- A pull for the clear lid of a bench machine, one near each side.
- It stands on a 4 mm acrylic panel with two 3.4 mm holes, 124 mm apart.
- M3 × 10 screws come from behind. One also passes a 1.5 mm rubber bumper seat.
- Lifting the lid takes up to 3.9 Nm at a 0.2 m arm, so about 20 N, perhaps all on one handle.
- At least 17 mm of finger room behind the grip.
- Bare hands, frequent wiping with soapy water.
- 1,200 a year.

A bent rod gives a smooth grip with no joint and no tool of its own. I use 5.5 mm stainless rod, which needs no finish that hands and wiping could wear off.

The diameter comes from the thread. An M3 in the end of the rod leaves 1.25 mm of wall. Strength follows easily: 20 N at the middle of 124 mm gives 620 Nmm, or 38 MPa.

The grip's centre line stands 22 mm off the panel, so fingers have 19 mm behind it. Both corners are bent to a 10 mm radius on the centre line. That leaves 12 mm of straight leg, enough for a hole drilled 8.5 mm deep and tapped for 7 mm. The screws reach 6 mm into one leg and 4.5 mm into the other, so neither bottoms.

CAD program (build123d, mm):

```python
"""Handle."""

from build123d import *

RIGHT = (1, 0, 0)
BACK = (0, 1, 0)
UP = (0, 0, 1)
DOWN = (0, 0, -1)
SIDES = (-1, 1)
PITCH = {2: 0.4, 2.5: 0.45, 3: 0.5, 4: 0.7, 5: 0.8}
HANDLE_D, HANDLE_Z, HANDLE_H, HANDLE_R, HANDLE_THREAD = 5.5, (46, 170), 22, 10, 7


def at(point, out=UP, across=None):
    """A place at point, with its z along out and its x along across."""
    return Location(Plane(origin=point, z_dir=out, x_dir=across or (BACK if out[0] and not out[1] else RIGHT)))


def holes(points, out, d, depth):
    """Holes in the face that looks along out."""
    with Locations(*[at(p, out) for p in points]):
        Cylinder(d / 2, depth, align=(Align.CENTER, Align.CENTER, Align.MAX), mode=Mode.SUBTRACT)


def tapped(points, out, d, depth):
    """Blind threads, drilled three pitches deeper."""
    holes(points, out, d, depth)
    holes(points, out, round(d - PITCH[d], 2), depth + 3 * PITCH[d])


with BuildPart() as handle:
    half = (HANDLE_Z[1] - HANDLE_Z[0]) / 2
    with BuildLine(Plane.XZ):
        FilletPolyline((-half, 0), (-half, HANDLE_H), (half, HANDLE_H), (half, 0), radius=HANDLE_R)
    with BuildSketch():
        with Locations((-half, 0)):
            Circle(HANDLE_D / 2)
    sweep()
    tapped([(s * half, 0, 0) for s in SIDES], DOWN, 3, HANDLE_THREAD)

result = handle.part
```
